Behind a robot joint's motor turns a magnetic encoder ring, at up to 4,400 rpm, with loose cables close by. A guard is needed between them. Measure from the brake's flat back face and the shaft axis.

- Ring: 51 mm outside, standing 6 mm off the face, on a shaft with a 30 mm bore.
- Encoder reader: 9 × 24 mm and 6 mm high, its inner face 25.9 mm from the axis. It must stay where it is.
- Two M3 threads in the face, 32 mm from the axis, at 65° and 115° from the reader, counter-clockwise as one looks at the face.
- In one of the two joints a plastic cable tube, 28.5 mm outside, which turns slowly with the arm, comes through the shaft and ends 9 mm off the face. Its free end needs steadying.
- Dry and enclosed; no load but the touch of cables.
- 300 a year.

The guard carries almost nothing, so it can be thin: a cup of sintered PA12 with 1.2 mm walls. At 300 a year a mould is not worth its cost.

The cup is 52.6 mm inside and 6.8 mm deep, which leaves 0.8 mm round the ring and over it. The reader's inner face lies inside the line of the wall, so the wall is cut away for 32° to each side. The roof runs on over the reader's inner edge with 0.8 mm to spare.

The cap has two forms, 150 of each a year; the program builds both, and ends in the closed one. In the joint with the tube, a 29.2 mm hole in the roof does two jobs. It holds the 28.5 mm tube with 0.35 mm of play a side, and it is smaller than the 30 mm shaft bore, so the edge of the turning shaft stays covered. In the joint without a tube, though, such a hole would lie open, and a slack loop of cable could slip through it into the turning bore. The roof of that joint's cap is therefore closed right across, 1.2 mm thick. As the caps are sintered, the second form needs no tool. Two feet, 2 mm thick, reach out to the M3 threads. The outer edge is rounded by 1 mm where cables rub.

CAD program (OpenSCAD, mm):

```openscad
// Encoder cap 32, in its two forms.

$fn = 96;
eps = 0.01;

CLEAR_3 = 3.4;     // clearance hole of an M3 screw
POD = [9, 24, 6];  // the encoder's reader, and the clamp of the drive's lead
ring = 51;
hollow = 30;
CAP_GAP = 0.8;
CAP_WALL = 1.2;
CAP_FOOT = 2;
cap_round = 1;

tube = false;  // true: for the joint with the tube; false: for the joint without

inner = ring / 2 + CAP_GAP;
under = POD[2] + CAP_GAP;
way = tube ? hollow / 2 - 0.4 : 0;

module cap_screws() {
    for (turn = [65, 115])
        rotate(turn) translate([ring / 2 + 6.5, 0]) children();
}

module slot(length, d) {
    hull()
        for (x = [-length / 2, length / 2])
            translate([x, 0]) circle(d = d);
}

module feet() {
    linear_extrude(CAP_FOOT)
        difference() {
            cap_screws() translate([-2, 0]) slot(4, 7);
            circle(inner + CAP_WALL / 2);
        }
}

module shell() {
    outer = inner + CAP_WALL;
    top = under + CAP_WALL;
    rotate_extrude()
        polygon([
            [inner, 0],
            [outer, 0],
            for (a = [0 : 7.5 : 90])
                [outer - cap_round + cap_round * cos(a), top - cap_round + cap_round * sin(a)],
            [way, top],
            [way, under],
            [inner, under]
        ]);
}

// It keeps the harness off the turning ring, and steadies the end of a cable tube.
// tube = false closes the roof, where no tube comes through.
module encoder_cap() {
    difference() {
        union() {
            feet();
            shell();
        }
        // for the reader
        translate([0, 0, -eps])
            linear_extrude(under + eps)
                polygon([[0, 0], [40, -25], [40, 25]]);
        cap_screws()
            translate([0, 0, -eps])
                cylinder(d = CLEAR_3, h = CAP_FOOT + 2 * eps);
    }
}

encoder_cap();
```
